Where a ball hopper meets its frame, a bracket on each side must hold two cross axles above the frame's top beam. The beam has 4.9 mm pin holes at 8 mm pitch. Taking one of them as datum, the hopper's axle lies 8 mm straight above it, and the axle part of a fence's pin lies 24 mm further along at the same height. Both axles measure 4.75 mm across their ribs and must not turn or slide in the bracket. On one side of the module the frame's pins come at 0 and 16 mm, on the other at 0 and 24 mm. The room is a layer 8 mm thick, up to 12 mm above the row of holes, where a solid block passes. Allow 12 N on either axle, in any direction. Two brackets are needed, for one module used indoors.

The same bracket has to serve both sides, so its base has four pin holes, at 0, 8, 16 and 24 mm. Material rises above the base only where an axle needs it, as a leg at each end. The legs' round tops reach 11.7 mm above the holes, just under the block.

The axles must hold still, so the upper holes are reamed to 4.7 mm and grip the 4.75 mm ribs. The base holes are reamed to 4.9 mm for pins, and counterbored for their collars.

The worst direction is along the axle, where 12 N bends a leg's root with 12 × 8 = 96 N mm. On about 19 mm³ through the hole there, that is 5 MPa.

Two pieces of PA12 are printed flat in nylon powder, 7.8 mm thick, which leaves 0.2 mm in the layer.

The model, in FreeCAD:

```python
"""U beam. Pinned to the inner side of the frame's top beam, it carries the hopper's axle and the fence's pin.

The datum hole is at the origin, along z; up is +y"""

import math
import FreeCAD as App
import Part
from FreeCAD import Vector

M = 8  # module: pitch of holes and studs
PLAY = 0.2  # between neighbouring elements
BEAM_W = 7.4
BEAM_T = M - PLAY
HOLE_D = 4.9  # system pin hole
GRIP_D = 4.7  # a round hole that grips the ribs of a system axle
CBORE_D, CBORE_H = 6.2, 0.8  # takes a pin's collar or lip
LEAD_IN = 0.3
HOLE_LEAD_IN = 0.5  # depth of the chamfer at a pin hole's mouth
SLEEVE_D = 6.9  # wall that the cores leave round a hole
CORE_W, CORE_DEPTH = 5.0, 1.5  # shallow, so that the powder brushes out


def turned(profile):
    """A solid of revolution about z from (radius, z) points."""
    points = [Vector(r, 0, z) for r, z in profile]
    face = Part.Face(Part.makePolygon(points + points[:1]))
    return face.revolve(Vector(0, 0, 0), Vector(0, 0, 1), 360)


def pin_hole():
    """The room of a pin hole about z = 0, counterbored and chamfered from both faces."""
    half, floor = BEAM_T / 2, BEAM_T / 2 - CBORE_H
    side = [(0, half), (CBORE_D / 2, half), (CBORE_D / 2, floor), (HOLE_D / 2 + LEAD_IN, floor), (HOLE_D / 2, floor - HOLE_LEAD_IN)]
    return turned(side + [(r, -z) for r, z in reversed(side)])


def grip_hole():
    """The room of a hole about z = 0 that grips an axle, chamfered at both mouths."""
    side = [(0, BEAM_T / 2), (GRIP_D / 2 + LEAD_IN, BEAM_T / 2), (GRIP_D / 2, BEAM_T / 2 - LEAD_IN)]
    return turned(side + [(r, -z) for r, z in reversed(side)])


def beam_cores():
    """The two waisted pockets between neighbouring holes, one from each face; at the face they open into the counterbores."""
    floor = BEAM_T / 2 - CBORE_H
    length = M - HOLE_D + 2 * LEAD_IN
    mouth = Part.makeBox(length, CORE_W, CBORE_H, Vector(-length / 2, -CORE_W / 2, floor))

    y = CORE_W / 2
    x = M / 2 - math.sqrt((SLEEVE_D / 2) ** 2 - y ** 2)
    waist = M / 2 - SLEEVE_D / 2
    z = BEAM_T / 2 - CORE_DEPTH
    wire = Part.Wire([
        Part.LineSegment(Vector(-x, -y, z), Vector(x, -y, z)).toShape(),
        Part.Arc(Vector(x, -y, z), Vector(waist, 0, z), Vector(x, y, z)).toShape(),
        Part.LineSegment(Vector(x, y, z), Vector(-x, y, z)).toShape(),
        Part.Arc(Vector(-x, y, z), Vector(-waist, 0, z), Vector(-x, -y, z)).toShape(),
    ])
    core = mouth.fuse(Part.Face(wire).extrude(Vector(0, 0, CORE_DEPTH - CBORE_H)))
    return [core, core.mirror(Vector(0, 0, 0), Vector(0, 0, 1))]


def beam_outline(length, height):
    """The U round a row of holes of this length, with a leg up from each end."""
    r = BEAM_W / 2
    c = r * math.sqrt(0.5)
    z = -BEAM_T / 2

    def line(a, b):
        return Part.LineSegment(Vector(*a, z), Vector(*b, z)).toShape()

    def arc(a, b, c):
        return Part.Arc(Vector(*a, z), Vector(*b, z), Vector(*c, z)).toShape()

    return Part.Face(Part.Wire([
        arc((-r, 0), (-c, -c), (0, -r)),
        line((0, -r), (length, -r)),
        arc((length, -r), (length + c, -c), (length + r, 0)),
        line((length + r, 0), (length + r, height)),
        arc((length + r, height), (length, height + r), (length - r, height)),
        line((length - r, height), (length - r, r)),
        line((length - r, r), (r, r)),
        line((r, r), (r, height)),
        arc((r, height), (0, height + r), (-r, height)),
        line((-r, height), (-r, 0)),
    ]))


pin_holes = [Vector(k * M, 0, 0) for k in range(4)]
U_GRIPS = [Vector(0, M, 0), Vector(3 * M, M, 0)]

part = beam_outline(3 * M, M).extrude(Vector(0, 0, BEAM_T))
for hole in pin_holes:
    part = part.cut(pin_hole().translated(hole))
for hole in U_GRIPS:
    part = part.cut(grip_hole().translated(hole))
for a, b in zip(pin_holes, pin_holes[1:]):
    for core in beam_cores():
        part = part.cut(core.translated((a + b) * 0.5))

result = part.removeSplitter()
Part.show(result)
```
